At the top of a paint pump a 14 mm rod slides through a V-packing, and this piece presses that packing down. Datum: the top face of the pump cylinder.

1. The cylinder has an M26 x 1.5 internal thread, 9 mm deep, then a 26.4 mm undercut down to 12 mm. Below it is a 22 mm bore, where the new packing's top lies 14 mm down.
2. It must follow the packing down by 3 mm as that wears.
3. It holds a bought plain bush, 14 x 16 x 15 mm, that guides the rod against up to 540 N of side thrust.
4. Paint at 22.7 MPa pushes the packing up.
5. The user puts throat oil round the rod from above.
6. A moving fork comes down to 22 mm above the datum. Ribs 45 mm apart stand on either side, so adjustment is only possible from the front, without room for a spanner.
7. 4,000 a year.

The packing pushes up with 22.7 MPa x 226 mm² (the ring between 22 and 14 mm) = 5.1 kN. The end of a 21.9 mm nose carries this at about 32 MPa, so brass C360 is strong enough. It turns quickly and doesn't seize in a steel thread.

The nut is turned from 27 mm hexagon bar. The nose reaches 14 mm down to the new packing. The head starts 3.5 mm above the cylinder, which leaves the 3 mm of take-up.

The bush's seat is bored in the same set-up as the thread, so that the rod runs true to the cylinder. It is bored to 16 H7 (16.000 to 16.018 mm), because a wrapped bush is made oversize, for a press fit in such a hole. With a wall of up to 1.005 mm the bush's bore then stays at 13.99 mm or more, and the rod, which measures 13.98 mm, runs free. In a 15.98 mm seat the bore could close to 13.97 mm and grip the rod. Above the bush a 19 mm cup, 10 mm deep, holds the oil.

The hexagon serves on the bench. In the machine a drift turns the nut from the front, in one of six notches of 5 mm diameter milled into the head. The top is 11 mm above the cylinder and clears the fork by 11 mm.

The part in OpenSCAD (millimetres):

```openscad
// Packing nut. The cylinder's top face, the datum, lies at z = 250.

$fn = 96;
eps = 0.01;

PACKING_AF = 27;
PACKING_NUT = [[16.6, 236], [21.9, 236], [21.9, 243], [24, 243], [26, 244], [26, 250.5], [23.6, 250.5], [23.6, 253.5], [32, 253.5],
               [32, 259.5], [27, 261], [19, 261], [19, 251], [16, 251], [16, 236.5]];  // the bush's seat is 16 H7
PACKING_NOTCHES = [14.5, 5, 253.5];  // pitch radius, diameter, z

// A round body from [diameter, z] corners.
module spun(profile) {
    rotate_extrude()
        polygon([for (p = profile) [p[0] / 2, p[1]]]);
}

module hexagon(af, z0, z1) {
    translate([0, 0, z0])
        cylinder(d = af / cos(30), h = z1 - z0, $fn = 6);
}

module from_hexagon(profile, af) {
    intersection() {
        spun(profile);
        hexagon(af, -500, 500);
    }
}

module notches() {
    r = PACKING_NOTCHES[0];
    d = PACKING_NOTCHES[1];
    z = PACKING_NOTCHES[2];
    for (a = [0:60:300])
        rotate([0, 0, a])
            translate([r, 0, z - eps])
                cylinder(d = d, h = 10 + eps);
}

module nut() {
    difference() {
        from_hexagon(PACKING_NUT, PACKING_AF);
        notches();
    }
}

nut();
```
